The padded cover on the back of an exercise glove is cut from 2 mm cloth, and its front edge is raw. Finish that edge so that it does not fray or catch on sleeves.

Datum: the middle of the cover's base line at its front edge, y across the hand, z up. Seen from the front, the outside of the edge is a flat arch about 89 mm wide and 15 mm high, with rounded shoulders. Tapes 0.5 mm thick finish the two lower side edges and end 4 mm behind the front edge. Elastic loops with moving finger actuators lie directly beneath the cover, so nothing may be added on its inside.

There is no load beyond handling. The cover is opened for service and gets bent then. 400 a year.

The edge only needs holding together, so tape sewn on is enough, and it needs no tool. It is 0.5 mm thick and 4 mm wide, cut to a length of about 110 mm and laid over the arch from one base line to the other.

It lies on the outside only, flush with the cover's front edge. A tape folded round the edge would also cover the end of the padding, but its inner half would rub on the loops and actuators below. The thin tape bends with the cover when that is opened.

The side tapes butt against its rear edge, so no corner has two layers.

CAD program (CadQuery, mm):

```python
"""Front binding. x runs toward the fingers; the middle of the cover's base line at its front edge lies at (72, -1.8, 0)."""

import math
import cadquery as cq

PAD_T = 2  # neoprene laminate of the cover
CLOTH_T = 0.5
FAR = 120  # beyond any panel
BINDING_W = 4  # tape over the raw edges of the cover
COVER_ROWS = [(-56, -30, 27, -22.5, 22.5, 2.8), (-22, -31, 29, -22.5, 22.5, 3), (15, -39, 41, -23, 23, 3.8), (48, -42, 42.5, -20, 20, 4.2), (74, -44.5, 40.5, -12, 12, 4.5)]  # its inside
COVER_FRONT = 72


def section(x, y0, y1, z0, z1, n):
    """The outline across X at x: y0 to y1 wide at height 0, z0 to z1 high. n: 2 an ellipse, 3 full, 6 nearly square."""
    y, half, edges = (y0 + y1) / 2, (y1 - y0) / 2, []
    turns = [k * math.pi / 400 for k in range(401)]
    for high in (z1, z0):
        rise = [abs(math.sin(t)) ** (2 / n) if 0 < k < 400 else 0 for k, t in enumerate(turns)]
        fine = [cq.Vector(x, y + half * math.copysign(abs(math.cos(t)) ** (2 / n), math.cos(t)), high * r) for t, r in zip(turns, rise)]
        run = [0]
        for a, b in zip(fine, fine[1:]):
            run.append(run[-1] + (b - a).Length)
        points, i = [fine[0]], 0
        for k in range(1, 12):
            s = run[-1] * k / 12
            while run[i + 1] <= s:
                i += 1
            points.append(fine[i] + (fine[i + 1] - fine[i]) * ((s - run[i]) / (run[i + 1] - run[i])))
        points.append(fine[-1])
        ways = [cq.Vector(0, 0, way * math.copysign(run[-1] / 12, high)) for way in (1, -1)]
        edges.append(cq.Edge.makeSpline(points, tangents=ways, parameters=list(range(13)), scale=False))
    return cq.Wire.assembleEdges(edges)


def even(rows, least):
    """Rows at even steps, on curves that pass through the given ones and never overshoot them: a loft through uneven sections bulges."""
    steps = [math.hypot(b[0] - a[0], max(abs(v - u) for u, v in zip(a[1:5], b[1:5]))) for a, b in zip(rows, rows[1:])]
    rates = [[(v - u) / h for u, v in zip(a, b)] for a, b, h in zip(rows, rows[1:], steps)]
    slopes = [rates[0], *([2 * p * q / (p + q) if p * q > 0 else 0 for p, q in zip(a, b)] for a, b in zip(rates, rates[1:])), rates[-1]]
    out, count = [], min(max(round(sum(steps) / 15), least), 40)
    for i in range(count):
        s, k = i * sum(steps) / (count - 1), 0
        while k < len(steps) - 1 and s > steps[k]:
            s, k = s - steps[k], k + 1
        t, h = s / steps[k], steps[k]
        out.append([(1 + 2 * t) * (1 - t) ** 2 * a + t * (1 - t) ** 2 * h * p + t * t * (3 - 2 * t) * b + t * t * (t - 1) * h * q for a, b, p, q in zip(rows[k], rows[k + 1], slopes[k], slopes[k + 1])])
    return out


def cover_last(out=0.0):
    """A smooth solid along X through the cover's rows, grown outward by out."""
    rows = []
    for k, r in enumerate(COVER_ROWS):
        a, b = COVER_ROWS[max(k - 1, 0)], COVER_ROWS[min(k + 1, len(COVER_ROWS) - 1)]
        grow = [out * math.hypot(1, (b[i] - a[i]) / (b[0] - a[0])) for i in range(1, 5)]
        rows.append((r[0], r[1] - grow[0], r[2] + grow[1], r[3] - grow[2], r[4] + grow[3], r[5]))
    return cq.Workplane(obj=cq.Solid.makeLoft([section(*r) for r in even(rows, 20)]))


inner = PAD_T
outer = PAD_T + CLOTH_T

box = (
    cq.Workplane("XY", origin=(COVER_FRONT - BINDING_W, 0, 0))
    .box(BINDING_W, 2 * FAR, FAR, centered=(False, True, False))
)

result = cover_last(outer).intersect(box).cut(cover_last(inner))
```
